Wet fingers must be able to set, and remove for washing, the part that holds a glass tap key in its barrel by squeezing a rubber ring against a flat washer. Taking the washer's outer face as datum, the key's tail carries a DIN 168 GL 10 round thread, 10 mm in diameter with a 2 mm pitch, from 2.8 to 11.3 mm; the ring, 9 mm inside with a 2.5 mm cord, lies against the datum, and the washer is flat out to 15.9 mm in diameter. The user runs the part down to a positive stop on the washer and backs it off an eighth of a turn, which must leave the ring squeezed to 2.05 mm; the pull is then 15 N, 32 N at the stop, and about 130 N if forced with 0.5 N m. Yearly need is 20,000, for use with water, acetone and grease at 5 to 60 °C.

An eighth of a turn on a 2 mm pitch is 0.25 mm. The ring's pocket is therefore 2.05 − 0.25 = 1.8 mm deep, and the skirt around it is the stop. At the stop the ring is squeezed 28%. The pocket is 15 mm wide against the ring's 14 mm, which leaves room to bulge.

The skirt is 17 mm across, so its lip is 1 mm thick, and the inner 0.45 mm of it lands on the washer's flat. The nut is 11.5 mm long: it engages about 8 mm of thread and covers the end of the glass tail.

Twenty-four ribs, 0.45 mm proud and 14.6 mm over their crests, give grip. They run along the mould's pull with 1° of draft and die away on the swelling skirt.

The material is injection-moulded polypropylene, which bears acetone. The hole is cored, then drilled and tapped with a round-form GL 10 tap; at 20,000 a year this saves an unscrewing core. The thread has lead-ins at both ends.

The model, in CadQuery:

```python
"""Nut."""

import math
import cadquery as cq

DRAFT = 1
SLOPE = math.tan(math.radians(DRAFT))
THREAD_D = 10
CORD = 2.5
SQUEEZE = 0.45
NUT_L, NUT_GAP = 11.5, 0.25
SKIRT_D, SKIRT_L, SKIRT_LAND = 17, 5.2, 1
GRIP_D, RIBS, RIB_D, RIB_H = 14.6, 24, 1.4, 0.45
POCKET_D, POCKET_H = 15, CORD - SQUEEZE - NUT_GAP  # with the nut home the O-ring fills 85% of it
LEAD_IN = 0.3

root_r, lean = GRIP_D / 2 - RIB_H, (NUT_L - SKIRT_L) * SLOPE

# Grip that swells into the skirt
land = (SKIRT_D / 2 - SKIRT_LAND * SLOPE, SKIRT_LAND)
swell = cq.Edge.makeTangentArc(cq.Vector(*land), cq.Vector(-SLOPE, 1), cq.Vector(root_r, SKIRT_L))
middle, end = swell.positionAt(0.6), swell.positionAt(0.15)
nut = (
    cq.Workplane("XZ")
    .moveTo(0, 0)
    .lineTo(SKIRT_D / 2, 0)
    .lineTo(*land)
    .threePointArc((middle.x, middle.y), (root_r, SKIRT_L))
    .lineTo(root_r - lean, NUT_L)
    .lineTo(0, NUT_L)
    .close()
    .revolve(360, (0, 0, 0), (0, 1, 0))
)

# Ribs run down the grip and die away on the skirt
crest = [(root_r, NUT_L), (GRIP_D / 2 - lean, NUT_L - RIB_H), (GRIP_D / 2, SKIRT_L), (middle.x + 0.3, middle.y), (end.x - 0.1, end.y)]
rib = cq.Solid.makeLoft(
    [cq.Wire.makeCircle(RIB_D / 2, cq.Vector(r - RIB_D / 2, 0, z), cq.Vector(0, 0, 1)) for r, z in crest],
    True,
)
ribs = cq.Workplane("XY").polarArray(0, 180 / RIBS, 360, RIBS).eachpoint(lambda loc: rib.moved(loc))
nut = nut.union(ribs)

# O-ring pocket and DIN 168 GL 10 through thread
# The round thread is cut by a GL tap, for want of a mould with an unscrewing core
floor, r = (POCKET_D / 2 - POCKET_H * SLOPE, POCKET_H), THREAD_D / 2
hole = (
    cq.Workplane("XZ")
    .polyline([(0, 0), (POCKET_D / 2, 0), floor, (r + LEAD_IN, POCKET_H), (r, POCKET_H + LEAD_IN),
               (r, NUT_L - LEAD_IN), (r + LEAD_IN, NUT_L), (0, NUT_L)])
    .close()
    .revolve(360, (0, 0, 0), (0, 1, 0))
    .edges(cq.selectors.RadiusNthSelector(-2))
    .fillet(0.5)
)
nut = nut.cut(hole)

result = nut
```
